- Holds transmission fluid at up to 3 bar where a shaft's tip enters the bore of the next shaft.
- Bore: 20 mm.
- Groove in the tip: 17.2 across its floor, 2.2 wide. The ring has to pass over a 19.6 land to reach it.
- The shafts can turn against each other at up to 6,000 rpm.
- Temperature: -40 to 120 °C. A little leakage is allowed; jamming isn't.
- 150,000 a year.

The ring stays with the bore, and at 6,000 rpm the groove's side can rub on it at up to 6.2 m/s, so it is carbon-filled PTFE, turned from tube and slit. The slit lets it spring over the land.

Free, it is 20.3 mm outside, so it grips the 20 mm bore lightly, and oil pressure then pushes it outward and against the groove's side. It is 2 mm wide in the 2.2 groove, with a 1.2 wall in 1.4 of depth, and so stays free to move.

The slit is 0.9 mm wide and lies at 30 degrees to the ring's face. The ends overlap instead of leaving a straight gap. Along the ring the slit measures 0.9 / sin 30° = 1.8 mm. The bore closes it by π × 0.3 = 0.94, which leaves 0.86. Heating to 120 °C takes up to 0.68 more, so the ends don't meet and jam.

The part in FreeCAD (millimetres):

```python
"""Seal ring."""

import FreeCAD as App
import Part
from FreeCAD import Vector

SEAL_D, SEAL_WALL, SEAL_W, SEAL_GAP, SCARF = 20.3, 1.2, 2, 0.9, 30  # free


def ring(d, bore, width):
    return Part.makeCylinder(d / 2, width).cut(Part.makeCylinder(bore / 2, width))


gap = Part.makeBox(
    4 * SEAL_WALL,
    4 * SEAL_W,
    SEAL_GAP,
    Vector(-2 * SEAL_WALL, -2 * SEAL_W, -SEAL_GAP / 2),
)
gap.Placement = App.Placement(
    Vector(SEAL_D / 2, 0, SEAL_W / 2), App.Rotation(Vector(1, 0, 0), SCARF)
).multiply(gap.Placement)
seal = ring(SEAL_D, SEAL_D - 2 * SEAL_WALL, SEAL_W).cut(gap)

result = seal
Part.show(result)
```
